- Cushion between a lithium battery pack and the printed wall that stops it, in a small walking robot.
- The wall is flat and 24 mm wide. Two strap slots cross it, one above and one below the pad, with 25 mm clear between them.
- The pack's end face is 34 × 25 mm and centred on the pad. The pack weighs 140 g, and a strap draws it against the cushion.
- The pack is slid out for every charge; the cushion must stay on the wall.
- There is 2 mm between wall and pack.
- One a year, indoors.

A soft-cased pack shouldn't bear on a hard printed wall, so a foam pad goes between. I use single-sided adhesive foam tape, 2 mm thick to fill the gap. Its backing holds it to the wall, and the plain face lets the pack come away. One piece is simply cut with a knife along a steel rule. I keep it off the laser, because many foam tapes are PVC or neoprene, and these give off hydrogen chloride when burnt.

The pad is 22 mm square. That leaves 1 mm to each edge of the wall and 1.5 mm to each strap slot, so the strap doesn't catch it. If the robot stands on its nose, the pack's 1.4 N spreads over about 480 mm², or 3 kPa. The corners are clipped by 1.5 mm, so there is no sharp tip to peel.

The model, in FreeCAD:

```python
"""Battery pad."""

import FreeCAD as App
import Part
from FreeCAD import Vector

BATTERY_PAD = 2
BATTERY_PAD_SIDE = 22
BATTERY_PAD_CLIP = 1.5


def make_battery_pad():
    """On the bulkhead; the strap draws the pack against it"""
    h = BATTERY_PAD_SIDE / 2
    c = h - BATTERY_PAD_CLIP
    points = [
        Vector(-c, -h, 0),
        Vector(c, -h, 0),
        Vector(h, -c, 0),
        Vector(h, c, 0),
        Vector(c, h, 0),
        Vector(-c, h, 0),
        Vector(-h, c, 0),
        Vector(-h, -c, 0),
    ]
    outline = Part.Face(Part.makePolygon(points + points[:1]))
    return outline.extrude(Vector(0, 0, BATTERY_PAD))


result = make_battery_pad()
Part.show(result)
```
